- Passes the tool's turn round a bend in a robot's wrist. It sits on the end of a 12 mm idler shaft.
- Datum: the point where the shaft's axis meets that of the mating gear.
- Mating gear: 14 straight bevel teeth, module 2.5, same speed; its axis is bent 35° from the straight line.
- The shaft's end lies at 10 mm. A 12 × 32 mm angular contact bearing begins at 22 mm. The gear must press on its inner ring only, through something that takes up end play in small steps.
- Everything turns in a bore of at least 39 mm. At 15.5 mm the shaft has a 4 mm cross hole, and the bore's wall a 5.5 mm hole on each side, through which a pin can be driven.
- Peak torque 30 N m, both ways, with little lost motion.
- Grease. The wrist has two such places: 600 a year.

Equal speeds need 14 teeth on a 72.5° cone, 36.2 mm over the tips. That leaves 1.4 mm all round in the 39 mm bore. The teeth carry 30 / 0.015 = 2 kN at their middle radius, so they are milled in a turned blank of 16MnCr5, case-hardened and ground.

Only about 12 mm of shaft is available, too short for a key with its clearances. A 4 mm cross pin holds the gear instead and takes up the play. Each of its two shear planes sees 30 / 0.012 = 2.5 kN. The pin's centre is at 15.5 mm, more than 5 mm behind the tooth roots, so it does not weaken them.

In front, a 24 mm recess, 6.6 mm deep and with its floor at 9 mm, ends the teeth and leaves the meeting point free. At the back, a boss of 17 mm stops at 21.5 mm. The last 0.5 mm is for a shim, which reaches only the bearing's inner ring.

The model, in build123d:

```python
"""Twist bevel."""

import math
from dataclasses import dataclass
from build123d import *

def oblong(x0, x1, y0, y1, radius=0):
    return [(x1, y0, radius), (x1, y1, radius), (x0, y1, radius), (x0, y0, radius)]


@dataclass
class Round:
    """A turned piece. outside, inside: z, diameter, z, diameter ... z; grooves: (z, width, diameter); edge: chamfer; lead: a longer one at the far end;
    tips: a longer one at both ends of the largest diameter, where teeth slide into mesh."""
    outside: tuple
    inside: tuple = ()
    edge: float = 0.5
    grooves: tuple = ()
    teeth: "Bevel" = None
    lead: float = 0
    tips: float = 0

    def section(self):
        """Corners (radius, z) of the half section; a bevel gear's blank has its tip cone at the low end."""
        def corners(row):
            return [(row[k] / 2, row[k + side]) for k in range(1, len(row), 2) for side in (-1, 1)]

        points = corners(self.outside) + corners(self.inside or (self.outside[0], 0, self.outside[-1]))[::-1]
        section = []
        for k, (r, z) in enumerate(points):
            back, on = (Vector(*points[(k + side) % len(points)]) - Vector(r, z) for side in (-1, 1))
            if self.teeth and k in (0, len(points) - 1):
                section.append((r, self.teeth.tip_level(r)))
            elif r > 0 and on.cross(back).Z > 0:
                edge = self.tips if self.tips and 2 * r == max(self.outside[1::2]) else self.edge
                size = self.lead if self.lead and k == len(self.outside) - 2 else min(edge, 0.4 * back.length, 0.4 * on.length)
                section += [(r + way.X * size / way.length, z + way.Y * size / way.length) for way in (back, on)]
            else:
                section.append((r, z))
        return section


@dataclass
class Bevel:
    """Straight stub bevel teeth: the apex is the origin, the gear lies toward +z. cone: pitch angle."""
    count: int
    cone: float

    @property
    def distance(self):
        return BEVEL_MODULE * self.count / 2 / math.sin(math.radians(self.cone))

    @property
    def tip(self):
        return 2 * self.point(0, BEVEL_ADDENDUM).Y

    @property
    def gaps(self):
        """Angles of the tooth gaps from +y. A quarter pitch off, so that two like gears mesh face to face."""
        return [360 * (k + 0.25) / self.count for k in range(self.count)]

    def point(self, across, height):
        return Vector(across, height, self.distance).rotate(Axis.X, -self.cone)

    def tip_level(self, radius):
        tip = self.point(0, BEVEL_ADDENDUM)
        return radius * tip.Z / tip.Y

    def flank(self, height, side):
        """A point of the spherical involute, at a height above the pitch line, in the plane across that line."""
        cone = math.radians(self.cone)
        base = math.asin(math.sin(cone) * math.cos(PRESSURE))

        def unwound(angle):
            return math.acos(math.cos(angle) / math.cos(base)) / math.sin(base) - math.acos(math.tan(base) / math.tan(angle))

        angle = cone + math.atan(height / self.distance)
        half = (math.pi + BEVEL_BACKLASH / BEVEL_MODULE) / 2 / self.count + unwound(max(angle, base)) - unwound(cone)
        ray = Vector(side * math.sin(half), math.cos(half), 1 / math.tan(angle))
        return ray * (self.distance**2 / ray.dot(self.point(0, 0)))


YZ = Plane.YZ
SHIM = 0.5
WRIST_TILT = 35
PRESSURE = math.radians(20)
BEVEL_MODULE, BEVEL_ADDENDUM, BEVEL_DEDENDUM, BEVEL_BACKLASH = 2.5, 2.0, 2.5, 0.1
TWIST_TEETH = Bevel(14, 90 - WRIST_TILT / 2)
TWIST_BEVEL = Round((0, TWIST_TEETH.tip, 20.5, 17, 22 - SHIM), (0, 24, 9, 12, 22 - SHIM), teeth=TWIST_TEETH)
CROSS_PIN = (4, 30)
CROSS_PIN_Z = 15.5


def outline(corners, grow=0.0):
    """A face on XY through corners (x, y) or (x, y, radius), grown all round."""
    points = [Vector(*c[:2]) for c in corners]
    if sum(a.cross(b).Z for a, b in zip(points, points[1:] + points[:1])) < 0:
        return outline(corners[::-1], grow)
    ends = []
    for k, point in enumerate(points):
        into, away = (point - points[k - 1]).normalized(), (points[(k + 1) % len(points)] - point).normalized()
        turn = math.atan2(into.cross(away).Z, into.dot(away))
        outward = (into + away).normalized().cross(Vector(0, 0, 1))
        point += outward * (grow / math.cos(turn / 2))
        radius = max(corners[k][2] + math.copysign(1, turn) * grow, 2) if corners[k][2:] and corners[k][2] else 0
        run, sag = radius * abs(math.tan(turn / 2)), math.copysign(radius * (1 / math.cos(turn / 2) - 1), turn)
        ends.append((point - into * run, point - outward * sag, point + away * run))
    with BuildSketch() as sketch:
        with BuildLine():
            for k, (start, middle, end) in enumerate(ends):
                Line(ends[k - 1][2], start)
                if (end - start).length > 1e-6:
                    ThreePointArc(start, middle, end)
        make_face()
    return sketch.face()


def disc(radius, centre=(0, 0)):
    with BuildSketch() as sketch:
        with Locations(centre):
            Circle(radius)
    return sketch.face()


def prism(sketch, plane, start, end, taper=0, mode=Mode.ADD):
    """Extrudes a sketch from one level of a plane to another."""
    face = plane.offset(start) * sketch
    return extrude(face if end > start else -face, abs(end - start), taper=taper, mode=mode)


def spin(corners, place=Location(), mode=Mode.ADD):
    """Revolves a half section (radius, z) about the z axis of a place."""
    return revolve(place * (Plane.XZ * outline(corners)), Axis(place), mode=mode)


def bevel_teeth(teeth):
    heights = [k / 10 * (BEVEL_DEDENDUM + BEVEL_ADDENDUM + 0.3) - BEVEL_DEDENDUM for k in range(11)]
    left, right = ([teeth.flank(h, side) for h in heights] for side in (-1, 1))
    sections = []
    for size in (0.5, 1.25):  # inside and outside the teeth: every line of a flank runs to the apex
        a, b = [p * size for p in left], [p * size for p in right]
        sections.append(Wire([Edge.make_spline(a), Edge.make_line(a[-1], b[-1]), Edge.make_spline(b[::-1]), Edge.make_line(b[0], a[0])]))
    gap = Solid.make_loft(sections, ruled=True)
    add([Rot(0, 0, angle) * gap for angle in teeth.gaps], mode=Mode.SUBTRACT)


def pin_hole(z, diameter=CROSS_PIN[0]):
    prism(disc(diameter / 2, (0, z)), YZ, -CROSS_PIN[1], CROSS_PIN[1], mode=Mode.SUBTRACT)


def turned(shape):
    with BuildPart() as piece:
        spin(shape.section())
        for z, width, diameter in shape.grooves:
            spin(oblong(diameter / 2, diameter / 2 + 2, z, z + width), mode=Mode.SUBTRACT)
    return piece.part


shape = TWIST_BEVEL
pin = CROSS_PIN_Z

with BuildPart() as gear:
    add(turned(shape))
    bevel_teeth(shape.teeth)
    if pin:
        pin_hole(pin)

result = gear.part
```
